On each side of a rover a suspension beam slopes down to the rear at 30 degrees below level. This piece takes the load from the beam's end straight down to a cross arm that carries the rear wheel.

The beam is 40 x 40 x 1.5 mm aluminium tube. Its centreline meets the leg's upright centreline 53.8 mm above the arm's flat top face. The arm is 50 mm wide fore and aft, and its inboard end lies 24 mm from the leg's centreline. The wheel's middle is 66 mm outboard of the leg, and the ground 242 mm below the arm's top.

The wheel brings 125 N upward and up to 100 N sideways at the ground. The joints are never taken apart. Two a year, for dry outdoor use.

At the knee the worst moment is 100 × 0.296 + 125 × 0.066 = 38 N m. A 40 x 40 x 1.5 mm square tube has a section modulus of 2,860 mm³, so it sees 13 MPa, low even beside a weld. I use the beam's own section in 6061, because equal tubes meet wall to wall and can be welded all round.

The bend from beam to leg is 60 degrees, so both tubes are mitred at 30. The other end is cut square to stand on the arm. That makes the leg 65 mm long on one face and 42 mm on the opposite one.

On the arm it leaves 5 mm of ledge at front and rear and 4 mm inboard, enough for a fillet weld. Two saw cuts finish the piece, with no holes.

CAD program (FreeCAD, mm):

```python
"""Rear leg, lying along x: its centreline meets the beam's at x = 0, its square foot stands on the arm at x = 53.8, and +y is to the rear."""

import math
import FreeCAD as App
import Part
from FreeCAD import Vector

PIVOT_Z = 458
ROCKER = 40
ROCKER_T = 1.5
ROCKER_SLOPE = 30
BOGIE, BOGIE_Z = 35, 260
BEAM_UNDER = BOGIE_Z - BOGIE / 2
REAR_AXLE = 280


def tan(a):
    return math.tan(math.radians(a))


KNEE = (90 - ROCKER_SLOPE) / 2
REAR_KNEE_Z = PIVOT_Z - REAR_AXLE * tan(ROCKER_SLOPE)

end = REAR_KNEE_Z - BEAM_UNDER
half = ROCKER / 2
mitre = half * tan(KNEE)
bore = ROCKER - 2 * ROCKER_T

profile = Part.makePolygon([
    Vector(mitre, -half, -half),
    Vector(end, -half, -half),
    Vector(end, half, -half),
    Vector(-mitre, half, -half),
    Vector(mitre, -half, -half),
])
leg = Part.Face(profile).extrude(Vector(0, 0, ROCKER))
inside = Part.makeBox(end + 120, bore, bore, Vector(-60, -bore / 2, -bore / 2))

result = leg.cut(inside)
Part.show(result)
```
